- Barrel-shaped body of a hippo that stands while its strings are taut and collapses when they slacken.
- Datum: middle of the body, x toward the tail, z up.
- It rests on four 12 mm balls with centres at x ±11, y ±7.5, z −14.8. Each has a 1.5 mm bore for a 0.5 mm string.
- The head is a 21.5 mm ball with its centre at x −9.4, z 21.4.
- The two fore strings enter from the fore balls and go up together into the head.
- The hind string enters from one hind ball and leaves by the other, free to slide. Three 0.6 mm tail cords are folded round it and come out on top of the rump.
- Each string pulls with about 1.2 N. The tail must stand a 70 N pull.
- Balls and head must sit firmly, yet roll off once the strings are slack.
- Make 30,000 a year.

Each end of the body is a 22.5 mm ball, centred at x ±7.5, with a shallow waist of 21.5 mm between; the whole is 37.5 mm long. Round ends let every hole enter square to the surface, so the drill doesn't wander.

Four 1.5 mm holes run from the leg balls to the centres of the two ends, where each pair meets. A neck hole of 2 mm and a tail hole of 3.5 mm come down from the top and go 1 mm past those centres, to be sure of meeting them. The neck hole is close round its two strings, so that they draw the head back into place. The tail hole has room for six strands of cord. A 70 N pull on the tail goes into the hind string, 35 N a run, with no glue in the body.

The seats are shallow countersinks, 3 mm across for the legs and 5 mm for the head. The body is turned from beech, drilled in a jig, tumbled and painted.

The part in FreeCAD (millimetres):

```python
"""Body."""

from math import cos, radians, sin, sqrt, tan
import FreeCAD as App
import Part
from FreeCAD import Vector

HOLE_D = 1.5
BEAD_X, BEAD_Y = 11, 7.5
BEAD_D = 12
BODY_D, BODY_L, WAIST_D = 22.5, 37.5, 21.5
DOCK_D, WELL_LEAN = 3.5, 5  # the tail hole, and how far it and the neck hole lean outward
NECK_D = 2  # close round the two fore strings, so that they draw the head back into its seat
WELL_PAST, DRILL_POINT = 1, 118  # each goes past the middle, where two leg holes meet it
HIP_SINK, NECK_SINK = 3, 5  # shallow seats, which leg beads and head roll out of when the strings are slack
PLAY = 0.03
CLEAR = 1  # how far the drills stand out of the wood


def other_side(diagonal, *sides):
    return sqrt(diagonal**2 - sum(side**2 for side in sides))


def nested(d1, d2, rim):
    """Distance between the centres of two balls, one of which lies in a countersink in the other."""
    return other_side(d1 / 2, rim / 2) + other_side(d2 / 2, rim / 2) + PLAY


def sink_for(rim, d):
    """The 90 degree countersink, measured at the top of a ball, that leaves a rim of this size."""
    return rim + d - other_side(d, rim)


def mouth(centre, way, d):
    """Where a radial hole enters a ball; z points out of the wood."""
    out = Vector(*way).normalize()
    return App.Placement(Vector(*centre) + out * (d / 2), App.Rotation(Vector(0, 0, 1), out))


def drill(place, d, depth, sink=0, point=0):
    """A hole as one solid, with a 90 degree countersink and a conical point if they are given."""
    outline = [(0, -depth - point), (d / 2, -depth)]
    if sink:
        outline += [(d / 2, (d - sink) / 2), (sink / 2 + CLEAR, CLEAR)]
    else:
        outline += [(d / 2, CLEAR)]
    outline += [(0, CLEAR), outline[0]]
    face = Part.Face(Part.makePolygon([Vector(0, r, z) for r, z in outline]))
    tool = face.revolve(Vector(0, 0, 0), Vector(0, 0, 1), 360)
    tool.Placement = place
    return tool


def point_for(d):
    """Length of the drill point."""
    return d / 2 / tan(radians(DRILL_POINT / 2))


LOBE_X = (BODY_L - BODY_D) / 2
HIP_DROP = other_side(nested(BODY_D, BEAD_D, HIP_SINK), BEAD_X - LOBE_X, BEAD_Y)
WELL_DEPTH = BODY_D / 2 + WELL_PAST
LEAN = radians(WELL_LEAN)
LEGS = {"left fore": (-1, -1), "right fore": (-1, 1), "left hind": (1, -1), "right hind": (1, 1)}  # signs of x and y
HIPS = [mouth((i * LOBE_X, 0, 0), (i * (BEAD_X - LOBE_X), j * BEAD_Y, -HIP_DROP), BODY_D) for i, j in LEGS.values()]
NECK, DOCK = (mouth((i * LOBE_X, 0, 0), (i * sin(LEAN), 0, cos(LEAN)), BODY_D) for i in (-1, 1))

sag = (BODY_D - WAIST_D) / 2
waist_r = (LOBE_X**2 + sag**2) / (2 * sag) - BODY_D / 2
touch = Vector(LOBE_X, 0, 0) + Vector(-LOBE_X, WAIST_D / 2 + waist_r, 0).normalize() * (BODY_D / 2)
fore_end, hind_end = Vector(-BODY_L / 2, 0, 0), Vector(BODY_L / 2, 0, 0)
fore_touch = Vector(-touch.x, touch.y, 0)
profile = Part.Wire([
    Part.Arc(fore_end, Vector(-LOBE_X, BODY_D / 2, 0), fore_touch).toShape(),
    Part.Arc(fore_touch, Vector(0, WAIST_D / 2, 0), touch).toShape(),
    Part.Arc(touch, Vector(LOBE_X, BODY_D / 2, 0), hind_end).toShape(),
    Part.LineSegment(hind_end, fore_end).toShape(),
])
body = Part.Face(profile).revolve(Vector(0, 0, 0), Vector(1, 0, 0), 360)

# the wells go first, so that the leg holes end in the open
body = body.cut(drill(NECK, NECK_D, WELL_DEPTH, sink_for(NECK_SINK, BODY_D), point_for(NECK_D)))
body = body.cut(drill(DOCK, DOCK_D, WELL_DEPTH, point=point_for(DOCK_D)))
for hip in HIPS:
    body = body.cut(drill(hip, HOLE_D, BODY_D / 2, sink_for(HIP_SINK, BODY_D)))

result = body
Part.show(result)
```
